Along the top of each side wall of a small vehicle's hull, something must carry the edge of a screwed-on lid and its foam seal, and pass the screws of three cross members; 400 are needed a year. The wall is 6 mm aluminium 5052, the space between the front and rear frame bars is 820 mm, and the squeezed seal takes 2 mm under the lid. Measured from the front end, M4 lid screws come down at 157, 325, 493 and 661 mm, 8 mm from the wall, and reach 8 mm below the lid's underside; M6 screws cross at 241, 409 and 577 mm, 8 mm below that underside, into members whose ends stop 16.3 mm from the wall. The lid carries 500 N over both sides, rain must not reach the hull through the screw holes, and cable clips begin 31 mm below the lid.

This is a straight support with holes, so I saw it from 16 × 12 mm bar, 820 mm long, and drill it. 6061-T6 welds to the 5052 wall and holds a thread.

The 16 mm width puts the lid screws on the rail's centre line and leaves 0.3 mm to each cross member, so the members drop in and their screws draw them up. The 12 mm height puts the M6 holes at mid-height. At 6.6 mm diameter they leave 2.7 mm of metal above and below.

The M4 threads are 7.5 mm deep for 6 mm of screw. With the drill's point the holes end 1.4 mm short of the underside, so water that follows a lid screw stays out of the hull. The M6 holes run right through wall and rail and can't keep rain out by themselves, so the cross screws must go in with sealant under their heads and on their threads. Lid screws and cross screws alternate every 84 mm, so no hole meets another.

CAD program (build123d, mm):

```python
"""Side rail. X runs to the rear from the front end at x = -392; the top is at z = 0, 2 mm under the lid, and y = 0 is the middle of the width."""

import math
from build123d import *

HULL_REAR = 453
DECK_Z = 299
DECK_T = 4
HULL_TOP = DECK_Z - DECK_T
RAIL_T, RAIL_W, FRONT_RAIL_W, REAR_RAIL_W, RAIL_FRONT = 12, 16, 40, 25, -432
GASKET_GAP = 2
RAIL_TAP = 7.5
RAIL_TOP = HULL_TOP - GASKET_GAP
SIDE_RAIL_X = (RAIL_FRONT + FRONT_RAIL_W, HULL_REAR - REAR_RAIL_W)
DECK_SCREW_X = [-403 + 168 * k for k in range(6)]
CROSS_X, CROSS_BAR = (-151, 17, 185), 16
CROSS_Z = HULL_TOP - CROSS_BAR / 2
DOWN = (Align.CENTER, Align.CENTER, Align.MAX)


def tan(degrees):
    return math.tan(math.radians(degrees))


def turned(*points):
    """Revolves a half section of (radius, z) about Z."""
    with BuildSketch(Plane.XZ, mode=Mode.PRIVATE) as section:
        Polygon(*points, align=None)
    return Solid.revolve(section.sketch.face(), 360, Axis.Z)


def rod(d, start, way, length):
    return Solid.make_cylinder(d / 2, length, Plane(start, z_dir=way))


def drilled(d, start, way, depth, thread=0, thread_depth=0):
    """A blind hole with the drill's point, and the thread in its mouth."""
    mouth = [(thread / 2, 0), (thread / 2, thread_depth), (d / 2, thread_depth)] if thread else [(d / 2, 0)]
    return Plane(start, z_dir=way) * turned((0, 0), *mouth, (d / 2, depth), (0, depth + d / 2 / tan(59)))


COARSE = {3: 0.5, 4: 0.7, 5: 0.8, 6: 1, 8: 1.25, 10: 1.5}


def tap_drill(m):
    return round(m - COARSE[m] + 0.01, 1)


def tapped(m, start, way, depth):
    return drilled(tap_drill(m), start, way, depth + 3 * COARSE[m], m, depth)


SIDE_RAIL_TAPS = [(x, 0) for x in DECK_SCREW_X[1:-1]]


def rail(x0, x1, half, taps):
    with BuildPart() as bar:
        with Locations(((x0 + x1) / 2, 0)):
            Box(x1 - x0, 2 * half, RAIL_T, align=DOWN)
        add([tapped(4, (x, y, 0), (0, 0, -1), RAIL_TAP) for x, y in taps], mode=Mode.SUBTRACT)
    return bar.part


with BuildPart() as bar:
    add(rail(*SIDE_RAIL_X, RAIL_W / 2, SIDE_RAIL_TAPS))
    add([rod(6.6, (x, -RAIL_W, CROSS_Z - RAIL_TOP), (0, 1, 0), 2 * RAIL_W) for x in CROSS_X], mode=Mode.SUBTRACT)

result = bar.part
```
